Needed: 400 mounting faces a year that join a bought swivel castor to the sprung arm above it, under a transport robot. With the swivel axis as datum, the castor's top plate measures 76 mm along the robot and 84 mm across, is 5 mm thick, and takes M8 × 16 screws from below at 58 × 66 mm. The arm is a 20 mm thick steel plate on edge, centred over the axis. Its lower edge runs lengthwise from 22 mm ahead of the axis to 54 mm behind it, where the arm turns down; rounds of 5 mm at both ends leave it flat from 17 mm ahead to 50 mm behind. The castor's wheels stand 22 mm off the swivel axis. The castor pushes up with about 2 kN and changes direction all day on dry, jointed floors.

The arm offers an edge only 20 mm wide, and the castor's screws lie 33 mm to either side of its middle. A plate has to bridge that. I cut it by laser from 12 mm S355 and weld it under the arm.

With the castor turned across the robot, its load stands 22 mm to one side, and the screw row there takes 2,000 × (33 + 22)/66 = 1,670 N. This acts 23 mm outside the arm's face. The arm's flat edge holds only 55 mm of the plate's length. Over a section of 55 × 12 mm that bends the plate with 1,670 × 23/1,320 = 29 MPa. Strength would allow less, but the screws reach 11 mm beyond the castor's plate. Twelve millimetres uses that whole length as thread and keeps the tips from standing out on top. The outline follows the castor's 76 × 84 mm plate, with 9 mm corners, so it is backed all over and no edge sticks out. It ends 12 mm before the round where the arm turns down.

CAD program (CadQuery, mm):

```python
"""Caster pad."""

import cadquery as cq


def corners(dx, dy, centre=(0, 0)):
    return [(centre[0] + i * dx, centre[1] + j * dy) for i in (-1, 1) for j in (-1, 1)]


CASTER_PLATE = (76, 84, 9)
CASTER_HOLES = (29, 33)
PAD_T = 12

width, length, radius = CASTER_PLATE

result = (
    cq.Workplane("XY")
    .box(width, length, PAD_T, centered=(True, True, False))
    .edges("|Z")
    .fillet(radius)
    .faces(">Z")
    .workplane(origin=(0, 0, PAD_T))
    .pushPoints(corners(*CASTER_HOLES))
    .hole(8)
)
```
